A sleeve of cables, 54 mm thick, runs up the outside of a robot's lower arm and needs a firm seat near the arm's foot, 1,500 a year, in oil mist. The arm has three machined bosses with M6 threads: taking the lowest as the origin, with x across and y up the arm, the others are at (34, 114) and (−90, 114). The sleeve passes upright at x = −68, held at y = 70 by a clamp 36 mm wide and 114 long across its feet, with two screw holes for M6 at 98 mm spacing. The swinging sleeve tugs at it with some 300 N, and nothing may stick out behind the plate at the clamp.

The clamp sits between the bosses, not on them, so a flat plate has to bridge the gap and carry the clamp's threads. I use 6 mm S355, laser-cut: M6 tapped straight into it gets a full diameter of thread, and a screw of the right length ends flush behind. No bend or weld is needed.

The two threads are at (−19, 70) and (−117, 70), which puts the clamp's middle on the sleeve's line. The left edge stands at x = −128, 3 mm beyond the clamp's foot. On the right the plate ends at x = 16, and only an ear reaches out to the boss at (34, 114).

The three mounting holes are 6.6 mm, which leaves 0.3 mm round each screw for the tolerance of the drilled threads. There is a fourth hole of that size at (−32, 31). Black powder coat protects the plate.

The model, in FreeCAD:

```python
"""Lower harness plate. The lowest boss, the brief's origin, is at (20, 252) here; the back lies on the bosses at z = 0."""

import math
import FreeCAD as App
import Part
from FreeCAD import Vector

CLEAR = {3: 3.4, 4: 4.5, 5: 5.5, 6: 6.6, 8: 9, 10: 11, 12: 13.5, 16: 17.5, 20: 22}


def polar(r, angle):
    return r * math.cos(math.radians(angle)), r * math.sin(math.radians(angle))


LOWER_PLATE_SCREWS = [(54, 366), (-70, 366), (20, 252)]

CLAMP_SPAN = 98
PLATE_T = 6


def clamp_taps(u, v, angle):
    du, dv = polar(CLAMP_SPAN / 2, angle)
    return [(u + s * du, v + s * dv, 6) for s in (-1, 1)]


def clear(spots, m):
    return [(*s, CLEAR[m]) for s in spots]


LOWER_CLAMP = (-48, 322, 0)
outline = [(-108, 238, 4), (36, 238, 4), (36, 350, 3), (66, 350, 4), (66, 380, 4), (-86, 380, 4), (-86, 356, 3), (-108, 356, 4)]
holes = clear(LOWER_PLATE_SCREWS + [(-12, 283)], 6)
taps = clamp_taps(*LOWER_CLAMP)


def corner_runs(points):
    """Start, middle and end of the arc at each corner of a closed outline."""
    runs = []
    for a, b, c in zip([points[-1], *points], points, [*points[1:], points[0]]):
        at, r = Vector(b[0], b[1], 0), b[2]
        u = (Vector(a[0], a[1], 0) - at).normalize()
        v = (Vector(c[0], c[1], 0) - at).normalize()
        half = u.getAngle(v) / 2
        middle = at + (u + v).normalize() * (r * (1 / math.sin(half) - 1))
        runs.append((at + u * (r / math.tan(half)), middle, at + v * (r / math.tan(half))))
    return runs


def rounded(points):
    """A closed outline; the third number rounds that corner."""
    runs = corner_runs(points)
    edges = []
    for a, b in zip(runs, [*runs[1:], runs[0]]):
        edges.append(Part.Arc(*a).toShape())
        edges.append(Part.LineSegment(a[2], b[0]).toShape())
    return Part.Face(Part.Wire(edges))


plate = rounded(outline).extrude(Vector(0, 0, PLATE_T))
for u, v, d in holes + taps:
    plate = plate.cut(Part.makeCylinder(d / 2, PLATE_T + 2, Vector(u, v, -1)))

result = plate
Part.show(result)
```
